This upright shaft takes a camera dolly's steering from a removable hand column to the gearbox. Heights count from the gearbox floor, in mm.

- Bearings: 20 bore at -12 to 0, 25 bore at 103 to 115. A 25 bush guides it at 201 to 211.
- Two chain sprockets, 25 bore, fill 60 to 92 and share one 8 x 7 x 32 key.
- A gear of 25 bore slides on it. An 11.1 mm rod inside the shaft moves the gear through a 6 mm cross pin, whose axis travels from 31 to 42; stops in the column end that travel. With the column off, the shaft must stop the pin just above 42.
- A spring, 11 mm outside, lifts the rod and needs a seat at 5.5.
- The column's foot clamps on 25 mm at 212 to 225. A 17 mm wide slot in it takes the torque from 254 up, and it must lift off. The column comes off with the pin at 31 and lifts the rod along, so 11 mm of lift must free the slot; a quarter turn then lets go of the rod.
- Torque: two hands at 100 N, each 150 mm out, so 30 N m.
- 50 a year.

The rod has to run inside, so the shaft is hollow: turned from thick tube with a 12.7 mm bore. The keyway leaves only 2.15 mm of wall and the top flats about the same, which is why I take 42CrMo4 and not a plain steel. It is blackened.

In the plain length 30 N m gives about 11 MPa of shear. At the top, two flats 17 mm apart and 11 mm long fit the column's slot. They bear with about 57 MPa at their edges, and the foot lifts straight off them.

The cross slot is 6.06 mm wide and runs 0.6 mm past both ends of the pin's stroke, so with the column on, the shaft never stops the shift. With it off, the spring holds the pin against the slot's upper end. A 4 mm cross hole takes a pin for the spring to stand on.

The step above the lower journal rests on that bearing. A 30 mm collar under the upper one takes an upward pull. Below the collar the shaft is 24.92 mm, so gear and sprockets slide on from below.

The part in CadQuery (millimetres):

```python
"""Steering shaft. Hollow for the shift rod, slotted for its pin. The column drives it by the two flats at its top, either way round. The gearbox floor, the brief's zero, lies at z = 275"""

import cadquery as cq

FLOOR_TOP = 275
DECK_UNDER = 378
KING_HUB = (335.6, 377)
GEAR_PIN = 16
GEAR_Z, SHIFT = 279, 11  # lowest of three gear levels, and the step between them
SHIFT_ROOM = 0.6  # the slot runs on past both ends of the stroke, so that the stops in the column place the gear
ROW_PITCH = 16
ROW_Z = {side: sum(KING_HUB) / 2 + side * ROW_PITCH / 2 for side in (-1, 1)}
SHAFT_SHOULDER = 529
SHAFT_FLATS = 17
SPRING_SEAT = 280.5
SHAFT_TOP = SHAFT_SHOULDER + SHIFT  # the flats are as long as the shift's stroke
TOOTH_W = {"06B": 5.3, "08B": 7.2, "12B": 11.1}
BEARINGS = {"6000": (10, 26, 8), "6001": (12, 28, 8), "6002": (15, 32, 9), "6004": (20, 42, 12), "6005": (25, 47, 12), "6010": (50, 80, 16), "6906": (30, 47, 9), "3201": (12, 32, 15.9), "3202": (15, 35, 15.9)}
PARALLEL_KEYS = {3: (3, 16, 1.8, 1.4), 4: (4, 16, 2.5, 1.8), 5: (5, 20, 3, 2.3), 8: (7, 32, 4, 3.3)}  # DIN 6885 by width: height, length, depth in the shaft, depth in the hub
TIGHT = 0.005  # interference on the radius of a bearing's k5 journal and M7 seat
DOWEL = {d: round(d - 0.03, 2) for d in (4, 6, 8, 10, 12)}  # reamers for pressed pins
SIDES = (-1, 1)


def oblong(width, zs, x0, x1, r=0):
    """A block from x0 to x1, centred on y = 0, with its corners in y and z rounded by r."""
    block = cq.Workplane("YZ", origin=(x0, 0, sum(zs) / 2)).rect(width, zs[1] - zs[0]).extrude(x1 - x0)
    return block.edges("|X").fillet(r) if r else block


def keyway(width, r, z, length=None):
    """Closed, on the +x side of a shaft that runs along z."""
    _, usual, deep, _ = PARALLEL_KEYS[width]
    half = (length or usual) / 2 + 0.1
    return oblong(width, (z - half, z + half), r - deep, r + 1, width / 2 - 0.01)


SHIFT_PIN_Z = GEAR_Z + SHIFT + GEAR_PIN
DRIVE_SPROCKETS_Z = [z + TOOTH_W["06B"] / 2 - ROW_PITCH for z in ROW_Z.values()]

foot, seat = FLOOR_TOP - BEARINGS["6004"][2], DECK_UNDER + BEARINGS["6005"][2]
part = (
    cq.Workplane("XZ")
    .polyline([
        (6.35, foot), (9.5, foot), (10 + TIGHT, foot + 0.5), (10 + TIGHT, FLOOR_TOP), (12.46, FLOOR_TOP), (12.46, DECK_UNDER - 6), (15, DECK_UNDER - 6), (15, DECK_UNDER),
        (12.5 + TIGHT, DECK_UNDER), (12.5 + TIGHT, seat), (12.48, seat), (12.48, SHAFT_SHOULDER - 0.5), (12, SHAFT_SHOULDER), (12, SHAFT_TOP - 0.5), (11.5, SHAFT_TOP), (6.35, SHAFT_TOP),
    ])
    .close()
    .revolve(360, (0, 0, 0), (0, 1, 0))
)
part = part.cut(oblong(6.06, (SHIFT_PIN_Z - SHIFT_ROOM - 3.03, SHIFT_PIN_Z + SHIFT + SHIFT_ROOM + 3.03), -13, 13, 3.02))
part = part.cut(keyway(8, 12.5, DRIVE_SPROCKETS_Z[1]))
for side in SIDES:
    part = part.cut(oblong(26, (SHAFT_SHOULDER, SHAFT_TOP), side * (SHAFT_FLATS / 2 - 0.02), side * 13))
part = part.cut(cq.Workplane("YZ", origin=(-13, 0, SPRING_SEAT - 2)).circle(DOWEL[4] / 2).extrude(26))

result = part
```
